We need the lower casing wall of a water-cooled oil diffusion pump, 300 a year. It holds vacuum and silicone oil vapour inside, with 1 bar of air outside. Oil boils at about 240 °C at its foot; above that, copper cooling tube is brazed round it.

Heights are from its lower edge. A boiler disc, 179.6 mm across and 4 mm thick at the rim, closes the bottom flush with that edge. The upper casing stands on top at 277 mm; its floor ring has a 180 mm hole. The vapour jets inside need a clear 180 mm bore.

The foreline cone meets the outside with its axis at 107 mm. Inside the cone, the joint is an oval 82 mm high and 86 mm wide. A drain stub of 10 mm diameter enters at 11.5 mm, a quarter turn clockwise from the foreline seen from above.

This is a plain cylinder with two openings, so it is laser cut flat from 2 mm 304 sheet, rolled and seam welded. Both openings are cut in the flat, which leaves their edges square to the sheet for welding. 304 can be welded and stands the hot oil bare.

The bore is 180 mm, the outside 184 mm and the height 277 mm. Air pressure tends to buckle the wall, but an endless plain tube would fail only at 2.2 x 193,000 x (2 / 184)³ = 0.55 MPa, over five times the load, which leaves a reserve for the large opening.

That opening is an oval 80 mm high and about 83 mm wide. It lies just within the cone's inside, flush on the diagonals, so the cone's edge lands on solid sheet. The 10.4 mm drain hole lets the stub slide in, and stays 2.3 mm above the boiler rim, clear of that weld.

The model, in CadQuery:

```python
"""Lower shell."""

from math import cos, radians, tan
import cadquery as cq

WALL = 2
LOWER_R = 92
BORE_R = LOWER_R - WALL
BOILER_Z, SHOULDER_Z = 48, 325
FIT = 0.4  # play of a piece in its weld socket, across
FORE_Z = 155
PORT_HALF, PORT_ANGLE = 40, 27  # half height and half angle of the opening behind the cone
FLOOR_T = 9
FLOOR_Z = BOILER_Z + FLOOR_T
DRAIN_BORE = 5
STUB_D = 10
DRAIN_Z = FLOOR_Z + DRAIN_BORE / 2

shell = cq.Workplane("XY").circle(LOWER_R).circle(BORE_R).extrude(SHOULDER_Z - BOILER_Z)

# the foreline opening, square to the sheet all round
inner, outer = BORE_R * cos(radians(PORT_ANGLE)) - 1, LOWER_R + 1
port = (
    cq.Workplane("YZ", origin=(-outer, 0, FORE_Z - BOILER_Z))
    .ellipse(outer * tan(radians(PORT_ANGLE)), PORT_HALF)
    .workplane(offset=outer - inner)
    .ellipse(inner * tan(radians(PORT_ANGLE)), PORT_HALF)
    .loft()
)

drain = (
    cq.Workplane("XZ", origin=(0, LOWER_R, DRAIN_Z - BOILER_Z))
    .circle((STUB_D + FIT) / 2)
    .extrude(2 * WALL)
)

result = shell.cut(port).cut(drain)
```
